- The innermost of three concentric gripping rings on a round pad that presses on a truck tyre's tread.
- Datum: the pad's flat steel face, on its axis.
- The next ring is 276 mm outside and 12.7 mm thick, with eight tips 46 mm above the face. The outer ring is 438 mm, with ten tips at 55 mm.
- All three should meet the tread of a 3,000 mm tyre together.
- The pad presses with up to 112 kN and also turns the tyre.
- Grit and stones in the tread.
- 80 a year.

The tread curves away from the pad, so the tips must stand lower toward the middle. On a tyre of 1,500 mm radius the tread falls back 6.4 mm at the next ring's radius and 1.3 mm at 62 mm. The inner tips therefore belong about 5 mm below 46; I make them 40 mm high. That holds only round the tyre. Across its width the tread is nearly straight, so the three rings don't meet it together there: the next ring's tips must sink 6 mm into the rubber, and the outer ring's 15 mm, before these touch. So the need is missed. To meet it, the tips of the other two rings must follow the tread: 39 mm + y² / 3,000 above the face, where y is a tip's distance from the pad's axis, measured round the tyre. That gives 39 mm across the width, and 45 and 55 mm round the tyre. This ring would need 39 to 40.3 mm, so it can stay at 40. The pad must then be turned to match the tyre before each grip.

The ring starts as a flat strip of 450 HB wear steel. The teeth are laser cut, then the strip is rolled to 124 mm outside and welded warm. At 6.35 mm thick, rolling stretches the outer skin by 6.35 / 118 = 5.4 %. At 12.7 mm it would be 11 %, too much for so hard a steel.

Five teeth rise 20 mm from a band that is 20 mm high. The seam lies in a valley, where the strip is lowest. If all 23 tips share the load, this ring takes 24 kN, about 10 MPa in the band.

CAD program (CadQuery, mm):

```python
"""Inner tooth ring."""

import math
import cadquery as cq

T6 = 6.35
INNER_TEETH = (124, T6, 5, 20, 40)  # thinner, so that it rolls this tight
TOOTH_LAND = 0.6  # degrees, each side of a tip


def panel(plane, x0, x1, y0, y1):
    return cq.Workplane(plane).moveTo(x0, y0).rect(x1 - x0, y1 - y0, centered=False).val()


diameter, thickness, count, valley, tip = INNER_TEETH

outside, pitch = diameter / 2, 360 / count
sections = []
for angle, floor in ((TOOTH_LAND - pitch / 2, tip), (0, valley), (pitch / 2 - TOOTH_LAND, tip)):
    c, s = math.cos(math.radians(angle)), math.sin(math.radians(angle))
    upright = cq.Plane(origin=(0, 0, 0), xDir=(c, s, 0), normal=(s, -c, 0))
    sections.append(panel(upright, outside - thickness - 4, outside + 8, floor, tip + 5))
notch = cq.Workplane(obj=cq.Solid.makeLoft(sections, True))

ring = cq.Workplane("XY").circle(outside).circle(outside - thickness).extrude(tip)
for k in range(count):
    ring = ring.cut(notch.rotate((0, 0, 0), (0, 0, 1), k * pitch))

result = ring
```
